This part joins two folding blades to the motor of a cargo drone. Datum: the motor's flat face and its axis; mm.

- The face has four M5 threads at (±9, ±20), and a round head, 19.9 across and 3 high, that centres the part.
- From radius 28 outward, a cover lies 2.5 below the face.
- The blades pivot at (0, ±50) on shoulder screws: 8 mm shoulder, 25 long, then M6 × 8.
- Each blade root is 32 across and 13 thick, between two 1.6 washers, and needs 0.4 of play.
- A 5 mm cap lies over both roots, under the heads of the shoulder screws and of the four M5 screws.
- At 2,400 rpm each blade pulls outward with 3.5 kN. Thrust is 340 N.
- It must run balanced, outdoors. 400 a year.

The blades' pull decides this part: 3.5 kN each, ten times the thrust. I mill it from 7075 flat bar, with pilot and pivots cut in one set-up so that both blades stand equally far from the axis.

A bar 10.5 mm thick, 32 mm wide and 132 mm long, round at both ends, carries the pivots. Two pillars rise 16.6 mm from it: 13 for the root, 3.2 for the washers and 0.4 of play. They hold the cap, and the M5 screws pass through them, so tightening never pinches a blade. The 28 mm between them stays open.

With cap and roots in place, 3.4 mm of the 25 mm shoulder is left, and that is the depth of its 8.1 mm seat. The seat takes about 1.85 kN, or 68 MPa over 8 by 3.4 mm. Below it, 7.1 mm remains for the M6 thread.

The part in CadQuery (millimetres):

```python
"""Propeller hub. The motor's flat face lies at z = 75.5, its axis is z, and the part rises from the face toward +z."""

import cadquery as cq

CLEAR = {3: 3.4, 4: 4.5, 5: 5.5, 6: 6.6, 8: 9}  # ISO 273, medium
BELL_HUB_Z = 75.5
SHAFT_HEAD_D = 20
PIVOT_R = 50
BAR_W = 32
JAW_Z = 86
ROOT_T = 13
NYLON_T = 1.6
CAP_T = 5
ROOT_PLAY = 0.4
STACK_Z = JAW_Z + ROOT_T + 2 * NYLON_T
CAP_Z = STACK_Z + ROOT_PLAY
PILLAR, PROP_SCREW = (14, 27), (9, 20)
PIVOT_D = 8
PIVOT_SHOULDER = 25
PIVOT_SEAT = JAW_Z + PIVOT_SHOULDER - CAP_Z - CAP_T  # the shoulder is drawn down on the floor of its seat

PIVOTS = [(0, PIVOT_R), (0, -PIVOT_R)]
PILLAR_Y = (PILLAR[0] + PILLAR[1]) / 2

hub = (
    cq.Workplane("XY", origin=(0, 0, BELL_HUB_Z))
    .slot2D(2 * PIVOT_R + BAR_W, BAR_W, 90)
    .extrude(JAW_Z - BELL_HUB_Z)
    .faces(">Z")
    .workplane(origin=(0, 0, JAW_Z))
    .hole(SHAFT_HEAD_D)
    .pushPoints(PIVOTS)
    .cboreHole(6, PIVOT_D + 0.1, PIVOT_SEAT)
    .pushPoints([(0, PILLAR_Y), (0, -PILLAR_Y)])
    .rect(BAR_W, PILLAR[1] - PILLAR[0])
    .extrude(CAP_Z - JAW_Z)
    .faces(">Z")
    .workplane(origin=(0, 0, CAP_Z))
    .rarray(2 * PROP_SCREW[0], 2 * PROP_SCREW[1], 2, 2)
    .hole(CLEAR[5])
)

result = hub
```
